An underwater lamp for 300 m (3 MPa) needs a housing that also cools its LEDs, which take up to 15 W. Distances run back from the rear face of the window, a glass disc 33 across and 5 thick. A screwed bezel with an M35 × 1 internal thread, ending at 7, presses the window on. A reflector 24.8 across spaces the LED board 7.2 behind the glass; the board is 24.6 across and 1.6 thick, with a soft thermal pad behind it, 1.2 when squeezed (6 W/mK). The cable comes through an M10 × 1.5 fitting with a 17 mm head, an O-ring of 10 × 2 under it, a 3 mm plain neck and an 18 mm stem. The wires run about 76 mm from the cable's jacket to the board; 29 of that lies in the fitting, and the other 47 must fit inside as slack. A clamp bored 32.1 grips the housing between 7.5 and 19.5. The yearly need is 200.

The housing is the heat sink, so it is 6061, turned from bar and anodised. Heat enters through the ring on which the pad lies, from 10 to 12.3 radius. Its 161 mm² cost 15 × 0.0012 / (6 × 0.000161) = 19 K; the body passes the rest to the water.

Inside that ring, a well 20 across and 23 deep holds the slack wire. The body is 32 across for the clamp, which leaves 6 mm of wall at the well and 3.5 round the board. The front swells to 35 for the bezel's thread.

The window seals on a 1.5 mm O-ring in a groove 1.15 deep, a squeeze of 23%. The glass bears on the land inside the groove, 1.3 wide. Pressure puts about 1.85 kN on that land, or 17 MPa.

The rear wall is 12 thick: a recess 15 across and 1.5 deep for the O-ring, a plain 10.2 bore for the neck, then 8.5 mm of thread.

The part in build123d (millimetres):

```python
"""Lamp body. z runs forward from the bezel's front face; the window's rear face, the brief's datum, is at z = -7."""

from collections import namedtuple
from build123d import *

Port = namedtuple("Port", "d seat head_r flats nut bore cup")
M10 = Port(10, 15, 8.5, 13, 13, 6.5, 10)
PORT_PLAY = 0.2
PORT_SEAT = 1.5
PORT_NECK = 3
LAMP_R = 16
LAMP_HEAD_R = 17.5
BEZEL_L = 14
GLASS_Z = (-7, -2)
LAMP_ROOM_R = 12.5
LAMP_SEAT_Z = -17
LAMP_FLOOR_Z = -40
LAMP_END = -52
LAMP_WELL_R = 10
LAMP_GLAND = 1.15
LAMP_GROOVE = (14, 16)
LAMP_PORT_Z = LAMP_END + PORT_NECK + 0.5
LAMP_SECTION = [(M10.d / 2, LAMP_PORT_Z), ((M10.d + PORT_PLAY) / 2, LAMP_PORT_Z), ((M10.d + PORT_PLAY) / 2, LAMP_END + PORT_SEAT), (M10.seat / 2, LAMP_END + PORT_SEAT),
                (M10.seat / 2, LAMP_END), (LAMP_R - 2, LAMP_END), (LAMP_R, LAMP_END + 2), (LAMP_R, -BEZEL_L), (LAMP_HEAD_R - 0.7, -BEZEL_L), (LAMP_HEAD_R, 0.7 - BEZEL_L),
                (LAMP_HEAD_R, GLASS_Z[0] - 0.7), (LAMP_HEAD_R - 0.7, GLASS_Z[0]), (LAMP_ROOM_R + 0.2, GLASS_Z[0]), (LAMP_ROOM_R, GLASS_Z[0] - 0.3),
                (LAMP_ROOM_R, LAMP_SEAT_Z), (LAMP_WELL_R, LAMP_SEAT_Z), (LAMP_WELL_R, LAMP_FLOOR_Z), (M10.d / 2, LAMP_FLOOR_Z)]


def outline(corners, plane=Plane.XY):
    """A sketch through corners (x, y) or (x, y, radius)."""
    with BuildSketch(plane) as sketch:
        Polygon(*[c[:2] for c in corners], align=None)
        for x, y, radius in (c for c in corners if len(c) == 3):
            fillet(sketch.vertices().sort_by_distance((x, y, 0))[0], radius)
    return sketch.sketch


def section(corners):
    return outline(corners, Plane.XZ)


with BuildPart() as body:
    revolve(section(LAMP_SECTION), Axis.Z)
    with BuildSketch(Plane.XY.offset(GLASS_Z[0])):
        Circle(LAMP_GROOVE[1])
        Circle(LAMP_GROOVE[0], mode=Mode.SUBTRACT)
    extrude(amount=-LAMP_GLAND, mode=Mode.SUBTRACT)

result = body.part
```
